At the end of a robot arm, one part turns with the last drive and offers the tool a standard face, ISO 9409-1-50-4-M6. Take the drive's output face as zero, positive toward the tool: the drive has a 53 mm spigot there, six M3 threads on a 40 mm circle and a 3 mm pin on the same circle; from 10.5 mm behind the face it is 73 mm across, and the wrist, 88 mm across, ends 31.5 mm behind, 0.5 mm short of the seam. The tool face lies at 24 mm. A hand grip fastens at 15 mm with two M3 screws, 33 mm out and 20 mm to either side, and an M8 socket points out on the opposite side at 7 mm. Wires from the drive's centre must reach both. The drive gives 12 N m at peak, and the tool and load weigh 3 kg; 300 a year.

All the main faces share the last axis, so the part is turned from 6061-T6 and drilled.

One side carries the standard face: 63 mm across, a 31.5 mm recess, four M6 threads on a 50 mm circle and a 6 mm pin hole. The other side has a 53.04 mm recess, 3 mm deep, that centres on the drive.

Six M3 screws pass through from the tool side. Their heads are sunk 10 mm, so nothing stands above the tool face. At 12 N m each carries 12 / (6 × 0.02) = 100 N. The pin hole is reamed 0.03 mm over size so that the part slips on.

A skirt 88 mm outside and 77 mm inside covers the drive with 2 mm of clearance and stops 0.5 mm from the seam. The shoulder at 15 mm gives the grip a flat seat. Wires use a 26 mm centre bore and two 5 mm cross holes, one of which ends in the socket's M8 thread.

CAD program (CadQuery, mm):

```python
"""Flange body. z runs toward the tool; the drive's output face, zero in the brief, lies at z = 83."""

import math
import cadquery as cq

FLANGE_REACH = 107
GAP = 0.5
FLANGE_SEAM = 52
WRIST_RADIUS = 44
SMALL_TIP = 36.5
SMALL_FLOOR = -31
SMALL_CONE = 26.5
EDGE = 0.3
SLIP = 0.02
OUTPUT_CIRCLE, OUTPUT_COUNT = 20, 6  # screws by which a small drive carries the wrist or the flange
OUTPUT_DOWEL = (3, 10)
OUTPUT_DOWEL_ANGLE = 90
DOWEL_ROOM = 0.03  # the hole for the drive's pin is reamed so much over the pin's diameter
TOOL_D, TOOL_RECESS, TOOL_CIRCLE, TOOL_PIN = 63, 31.5, 50, 6
FLANGE_SHOULDER, FLANGE_PORT, GRIP_ANGLE = 98, 90, 45
GRIP_SCREWS = [(33, -20), (33, 20)]
PITCH = {3: 0.5, 6: 1, 8: 1.25}
CLEAR = {3: 3.4}
RUN_IN = 1  # radial drills start this far outside the round wall


def polar(r, angle, z=0):
    return (r * math.cos(math.radians(angle)), r * math.sin(math.radians(angle)), z)


def on(body, origin, x_dir, normal):
    """The body, with a workplane from which holes run against the normal."""
    return body.copyWorkplane(cq.Workplane(cq.Plane(origin, x_dir, normal)))


def blind_tap(points, d, depth, run_in=0):
    core = d - PITCH[d]
    return points.cboreHole(core, d, depth + run_in, depth + run_in + 3 * PITCH[d])


def blind_ream(points, d, depth):
    return points.cboreHole(d - 0.2, d, depth, depth + 1)


FLANGE_FLOOR = FLANGE_SEAM - SMALL_FLOOR

top, bore, pilot = FLANGE_SEAM + GAP, SMALL_TIP + 2, SMALL_CONE + SLIP
rim, recess = TOOL_D / 2, TOOL_RECESS / 2

# The half section, with its outside corners chamfered
profile = [
    (bore + EDGE, top),
    (WRIST_RADIUS - EDGE, top), (WRIST_RADIUS, top + EDGE),
    (WRIST_RADIUS, FLANGE_SHOULDER - EDGE), (WRIST_RADIUS - EDGE, FLANGE_SHOULDER),
    (rim, FLANGE_SHOULDER),
    (rim, FLANGE_REACH - EDGE), (rim - EDGE, FLANGE_REACH),
    (recess + EDGE, FLANGE_REACH), (recess, FLANGE_REACH - EDGE),
    (recess, FLANGE_REACH - 6),
    (13 + EDGE, FLANGE_REACH - 6), (13, FLANGE_REACH - 6 - EDGE),
    (13, FLANGE_FLOOR + EDGE), (13 + EDGE, FLANGE_FLOOR),
    (pilot, FLANGE_FLOOR),
    (pilot, FLANGE_FLOOR - 3 + EDGE), (pilot + EDGE, FLANGE_FLOOR - 3),
    (bore, FLANGE_FLOOR - 3),
    (bore, top + EDGE),
]
body = cq.Workplane("XZ").polyline(profile).close().revolve(360, (0, 0, 0), (0, 1, 0))

# Tool face: screws, pin and the drive's output screws
face = (0, 0, FLANGE_REACH), (1, 0, 0), (0, 0, 1)
body = blind_tap(on(body, *face).polarArray(TOOL_CIRCLE / 2, 45, 360, 4), 6, 10)
body = blind_ream(on(body, *face).pushPoints([(0, TOOL_CIRCLE / 2)]), TOOL_PIN, 7)
body = (
    on(body, *face)
    .polarArray(OUTPUT_CIRCLE, 0, 360, OUTPUT_COUNT)
    .cboreHole(CLEAR[3], 6, FLANGE_REACH - FLANGE_FLOOR - 14)
)

# The drive's dowel, from below
dowel = on(body, polar(OUTPUT_CIRCLE, -OUTPUT_DOWEL_ANGLE, FLANGE_FLOOR), (1, 0, 0), (0, 0, -1))
body = blind_ream(dowel.pushPoints([(0, 0)]), OUTPUT_DOWEL[0] + DOWEL_ROOM, 5)

# Radial ports, one of them tapped
for a in (GRIP_ANGLE, GRIP_ANGLE + 180):
    port = on(body, polar(WRIST_RADIUS + RUN_IN, a, FLANGE_PORT), (0, 0, 1), polar(1, a))
    body = port.pushPoints([(0, 0)]).hole(5, WRIST_RADIUS - 12 + RUN_IN)
port = on(body, polar(-WRIST_RADIUS - RUN_IN, GRIP_ANGLE, FLANGE_PORT), (0, 0, 1), polar(-1, GRIP_ANGLE))
body = blind_tap(port.pushPoints([(0, 0)]), 8, 10, RUN_IN)

# Grip screws in the shoulder
shoulder = on(body, (0, 0, FLANGE_SHOULDER), polar(1, GRIP_ANGLE), (0, 0, 1))
body = blind_tap(shoulder.pushPoints(GRIP_SCREWS), 3, 7.5)

result = body
```
